In front of the pulley's ball bearing sits a washer that does not turn. It passes the bolt's clamp load of about 17.5 kN to the inner ring, keeps dirt off the seal and carries a snap-on dust cap.

Measure from the bearing's front face. The inner ring is 17 mm bore and 24.4 mm outside. The bolt's head is 22 mm across, over a 15 mm collar that should centre the washer. A retainer turns with the outer ring; it stands 1.5 mm in front of the face between radius 17.5 and 21.5. Turning rivet heads, from radius 24.25 outward, stay 1.2 mm behind the face. The cap's bore is 50 mm, and its beads need a free brim to hook under. The pulley's front edge is at 6.5 mm.

Allow for water and salt, and for 150,000 pieces a year.

One piece has to stand on the inner ring and still reach over parts that turn, so it is dished. I press it in 1 mm DC01, drawn in one step and zinc plated.

The middle is flat to about radius 11, under the bolt head and on the inner ring only. The ring's rounded bore edge takes 0.6 to 1 mm off the contact's inner radius, which leaves 93 to 117 mm² for 17.5 kN, or 150 to 190 MPa. DC01, with a tensile strength of at least 270 MPa, bears that between two hard faces. The 15.3 mm bore centres on the collar.

From there it rises 2.3 mm at 35°, which passes the turning retainer with 0.8 mm of air. A gap that small also makes a simple dirt trap. The brim is flat and 49.8 mm across, so it fits inside the cap's 50 mm bore and leaves a clean lower edge for the beads. Its upper face, at 3.3 mm, leaves the cap room behind the pulley's front edge.

CAD program (OpenSCAD, mm):

```openscad
// Shield washer.

$fn = 192;

INNER_RING_D = 24.4;
SHIELD_D = 49.8;
SHIELD_BORE = 15.3;
SHIELD_T = 1;
SHIELD_RISE = 2.3;

function lean(height, angle) = height * tan(angle);

function unit(v) = v / norm(v);

// Arc of the given radius that rounds corner p between its neighbours a and b.
function fillet(a, p, b, radius) =
    let (
        u = unit(a - p),
        v = unit(b - p),
        half = acos(u * v) / 2,
        inward = unit(u + v),
        centre = p + inward * radius / sin(half),
        middle = atan2(-inward.y, -inward.x),
        sweep = (180 - 2 * half) * sign(cross(p - a, b - p)),
        steps = ceil(abs(sweep) * $fn / 360)
    )
    [for (i = [0:steps])
        let (angle = middle + sweep * (i / steps - 0.5))
        centre + radius * [cos(angle), sin(angle)]];

// A polygon through [x, y] or [x, y, corner radius].
module rounded(corners) {
    n = len(corners);
    points = [for (c = corners) [c[0], c[1]]];
    polygon([for (i = [0:n - 1])
        each len(corners[i]) > 2
            ? fillet(points[(i + n - 1) % n], points[i], points[(i + 1) % n], corners[i][2])
            : [points[i]]]);
}

// A section of [r, z] or [r, z, corner radius], revolved about z.
module ring(corners) {
    rotate_extrude() rounded(corners);
}

// Under and upper face of the shield washer: flat on the inner ring, dished clear of the pulley.
slope = 35;
radius = 2;
foot_r = INNER_RING_D / 2 - 0.3;
mitre = lean(SHIELD_T, slope / 2);
brim_r = foot_r + lean(SHIELD_RISE, 90 - slope);

under = [
    [SHIELD_BORE / 2, 0],
    [foot_r, 0, radius + SHIELD_T],
    [brim_r, SHIELD_RISE, radius],
    [SHIELD_D / 2, SHIELD_RISE]
];
upper = [
    [SHIELD_BORE / 2, SHIELD_T],
    [foot_r - mitre, SHIELD_T, radius],
    [brim_r - mitre, SHIELD_RISE + SHIELD_T, radius + SHIELD_T],
    [SHIELD_D / 2, SHIELD_RISE + SHIELD_T]
];

ring(concat(under, [for (i = [len(upper) - 1:-1:0]) upper[i]]));
```
